- Job: presses an ER16 collet into the shaft's taper, and pulls it out again when unscrewed
- Positions from the collet's front face toward the motor, with the tool clamped
- Collet: 30° a side cone from 12.8 mm across at 0 to 17 at 3.6; head ends at 4; groove 13.8 mm across to 6.7. Its head can shrink by 1 mm.
- The collet can be tilted to enter the nut
- Shaft: M19 × 1 male thread from 10.3 to 20.8, 20 mm band from 22.3
- Smaller shanks need 4.4 mm more travel toward the motor
- Tightened to 10 N m with a flat spanner 3 mm thick
- Turns at 40,000 rpm, so it must balance by itself
- Wet with coolant; 1,500 a year

Pulling the collet out needs a lip behind its head, yet the head must get past that lip. I bore the lip 17.2 mm across but 1.3 mm off centre. The collet goes in tilted, swings straight, and is caught on one side by 1.2 mm, or 0.7 mm when fully closed.

An off-centre bore would shake at 40,000 rpm. The thread relief behind it, 20.4 mm across and 4 mm long, is therefore set 0.23 mm off the other way: 17.2² × 1 × 1.3 very nearly equals 20.4² × 4 × 0.23.

The nut is turned from 42CrMo4, hardened to 44 HRC and ground on its 30 degree seat. At 23 mm across it takes flats 21 mm apart in a shallow 3.6 mm groove, leaving 1 mm of steel over the thread. This steel rusts, so it is oiled.

The model, in OpenSCAD:

```openscad
// Collet nut.

$fn = 96;
eps = 0.01;

EDGE = 0.2;
COLLET_D = 17;
HEAD_CONE_L = 3.6;
HEAD_TAPER = 2 * tan(30);
COLLET_FACE_D = COLLET_D - HEAD_CONE_L * HEAD_TAPER;
NUT_D = 23;
NUT_L = 17.5;
NUT_FACE_D = 17.2;
NUT_CONE_L = 4.2;
WAIST_D = 22.2;
WAIST_Z = 12.6;
WAIST_W = 3.6;
NUT_AF = 21;
NOSE_THREAD = 19;  // M19 x 1
// 30 degree seat and room for the collet's head
NUT_MOUTH_D = 13.5;
NUT_SEAT_END = 2.9;
NUT_ROOM_D = 18.2;
NUT_SEAT = [
    [NUT_MOUTH_D, (NUT_MOUTH_D - COLLET_FACE_D) / HEAD_TAPER],
    [COLLET_FACE_D + NUT_SEAT_END * HEAD_TAPER, NUT_SEAT_END]
];
// off-centre extraction lip, 1.2 deep in the collet's groove
LIP_Z = 4.6;
LIP_END = 5.6;
LIP_D = 17.2;
LIP_OFFSET = 1.3;
// the thread relief lies off centre the other way and balances the lip
COUNTER_D = 20.4;
COUNTER_L = 4;
COUNTER_OFFSET = LIP_OFFSET * pow(LIP_D / COUNTER_D, 2) * (LIP_END - LIP_Z) / COUNTER_L;
NUT_THREAD_Z = LIP_END + COUNTER_L;

// The corners of one diameter with its chamfers; negative chamfers open a bore.
function land(d, start, end, front = 0, back = 0) = concat(
    front != 0 ? [[d - 2 * front, start], [d, start + abs(front)]] : [[d, start]],
    back != 0 ? [[d, end - abs(back)], [d - 2 * back, end]] : [[d, end]]
);

// A round piece, solid to the axis, from (diameter, z) corners.
module turned(corners) {
    rotate_extrude()
        polygon(concat(
            [[0, corners[0][1]]],
            [for (c = corners) [c[0] / 2, c[1]]],
            [[0, corners[len(corners) - 1][1]]]
        ));
}

waist = [WAIST_Z - WAIST_W / 2, WAIST_Z + WAIST_W / 2];
flank = (NUT_D - WAIST_D) / 2;

module nut() {
    difference() {
        turned(concat(
            [[NUT_FACE_D, 0]],
            land(NUT_D, NUT_CONE_L, waist[0], back = flank),
            land(NUT_D, waist[1], NUT_L, flank, EDGE)
        ));

        // seat and room for the collet's head
        turned(concat(
            [[NUT_MOUTH_D, -eps]],
            NUT_SEAT,
            land(NUT_ROOM_D, NUT_SEAT_END, LIP_Z)
        ));

        // thread
        turned(concat(
            land(NOSE_THREAD, NUT_THREAD_Z - eps, NUT_L, back = -EDGE),
            [[NOSE_THREAD + 2 * EDGE, NUT_L + eps]]
        ));

        // thread relief
        translate([-COUNTER_OFFSET, 0, LIP_END])
            cylinder(d = COUNTER_D, h = COUNTER_L);

        // extraction lip
        translate([LIP_OFFSET, 0, LIP_Z - eps])
            cylinder(d = LIP_D, h = LIP_END - LIP_Z + 2 * eps);

        // wrench flats
        for (a = [90, 270])
            rotate([0, 0, a])
                translate([NUT_D / 2, 0, WAIST_Z])
                    cube([NUT_D - NUT_AF, NUT_D, WAIST_W], center = true);
    }
}

nut();
```
